- Lies flat on a welding table and sets the length of a frame; the welder slides it to any position, then clamps it.
- Table bores: 28.05 mm, 100 mm apart. Some bore must be usable at every position.
- Clamped by one or two bolts with a 27.96 mm shank, whose collars have a bearing face 38 mm across. Each pulls with up to 14 kN, and the bolts suit tooling 25 mm thick.
- May be turned over, or bolted to other tooling. The bolt's balls then need a 45° seat, 3 mm deep, around the opening on either face.
- Top and bottom parallel within 0.1 mm.
- Exposed to spatter and knocks.
- One per table, 300 a year.

Sliding to any length calls for a slot longer than the grid pitch. Its end centres lie 104 mm apart, so one bore is always in reach. Two bolts on neighbouring bores also hold the direction, but they fit in together over only 4 mm of every 100 mm of sliding. Elsewhere one bolt clamps the bar, and only friction keeps it from turning.

The bar is 150 x 50 x 25 mm. The slot is 28.2 mm wide and leaves 10.9 mm of steel at each side and 8.9 mm at each end, 3 mm less at the mouths. Both mouths carry the 3 mm seat, so either face can go down.

Those seats leave the collar little to press on: two slivers with 42 mm² in all. At 14 kN that makes 330 MPa, which would soon dent structural steel. I choose tempered 42CrMo4 and nitride it, which also resists spatter.

The part is a plain rectangle, so it is milled from flat bar. Friction alone holds it along the slot, so a hard push belongs across it, and in line with the bolt where there is only one.

The model, in build123d:

```python
"""Flat stop."""

from build123d import *

BALL_SEAT = 3  # chamfer on which the balls pull, at both mouths of the slot
STOP_W = 50
STOP_T = 25
FLAT_L = 150
SLOT_W = 28.2
FLAT_SLOT = (23, 127)

with BuildPart() as stop:
    with BuildSketch():
        Rectangle(FLAT_L, STOP_W, align=(Align.MIN, Align.CENTER))
        SlotCenterPoint((FLAT_L / 2, 0), (FLAT_SLOT[1], 0), SLOT_W, mode=Mode.SUBTRACT)
    extrude(amount=STOP_T / 2, both=True)
    chamfer([e for f in stop.faces().filter_by(Axis.Z) for e in f.inner_wires().edges()], BALL_SEAT)

result = stop.part
```
